A diaphragm pump for HCl and solvent vapour clamps each diaphragm with a plastic-skinned disc, and this is the load-bearing core inside it, 3,000 a year. The finished disc is 57 mm across at a thin rim and domed above that, 4.4 mm high at 51 mm diameter and 5.6 mm in the middle; vacuum tries to lift its skin, and only the underside within a 19.6 mm seal may stay bare. Below that underside the core passes through an 8 mm square hole in the 2 mm diaphragm, stops on the floor of an 8.6 mm square pocket at 5 mm, through which it is also turned for tightening, and screws into an M6 hole, 14 mm deep, that starts at 13.5 mm, with a pull of up to 350 N at 1400 rpm.

Plastic alone would creep under the clamping force, so a metal core carries it from the dome to the rod. Disc, square neck and stud are one investment casting in 304 stainless, with only the stud turned and threaded. Stainless also stands traces of vapour better than plain steel if the skin leaks.

The plate is 49 mm across and follows the dome, which leaves about 0.85 mm for the skin above and below. Fourteen 4 mm holes, four near the middle and ten further out, let the plastic join front to back and rivet itself down against vacuum. Only a 16 mm boss reaches the underside, inside the seal.

The neck is 8 mm square and 5 mm long. It bottoms in its pocket, which fixes the diaphragm's squeeze, and it takes the tightening torque. The stud reaches 24 mm down, so 10.5 mm of it sits in the rod. The pull adds 350 / 20.1 = 17 MPa at the thread.

The part in OpenSCAD (millimetres):

```openscad
// Disc core.

$fn = 96;

STUD_D = 6;
STUD_L = 24;
SQUARE = 8;
SQUARE_L = 5;
DOME_R = 25.5;
DISC_EDGE = 4.4;
DISC_H = 5.6;
SKIN = 0.85;
DISC_RIVET_D = 4;
DISC_RIVETS = [[7, 4], [16, 10]];  // radius and count of each ring
STUD_CHAMFER = 0.7;
eps = 0.01;

// A revolved outline, closed by a spherical dome from the last corner to the axis.
module domed(height, outline, steps = 24) {
    edge = outline[len(outline) - 1];
    drop = height - edge[1];
    r = (edge[0] * edge[0] + drop * drop) / (2 * drop);
    dome = [
        for (i = [steps - 1 : -1 : 0])
            let (x = edge[0] * i / steps)
            [x, height - r + sqrt(r * r - x * x)]
    ];
    rotate_extrude($fn = 192)
        polygon(concat(outline, dome));
}

module stud() {
    translate([0, 0, -STUD_L]) {
        cylinder(h = STUD_CHAMFER, r1 = STUD_D / 2 - STUD_CHAMFER, r2 = STUD_D / 2);
        translate([0, 0, STUD_CHAMFER])
            cylinder(h = STUD_L - STUD_CHAMFER, d = STUD_D);
    }
}

difference() {
    domed(DISC_H - SKIN, [
        [0, 0], [8, 0], [8, SKIN], [DOME_R - 1, SKIN], [DOME_R - 1, DISC_EDGE - SKIN]
    ]);
    for (ring = DISC_RIVETS)  // the plastic rivets itself through these, which holds its skin down against vacuum
        for (i = [0 : ring[1] - 1])
            rotate([0, 0, i * 360 / ring[1]])
                translate([ring[0], 0, -eps])
                    cylinder(h = DISC_H + eps, d = DISC_RIVET_D);
}
translate([-SQUARE / 2, -SQUARE / 2, -SQUARE_L])
    cube([SQUARE, SQUARE, SQUARE_L + eps]);
stud();
```
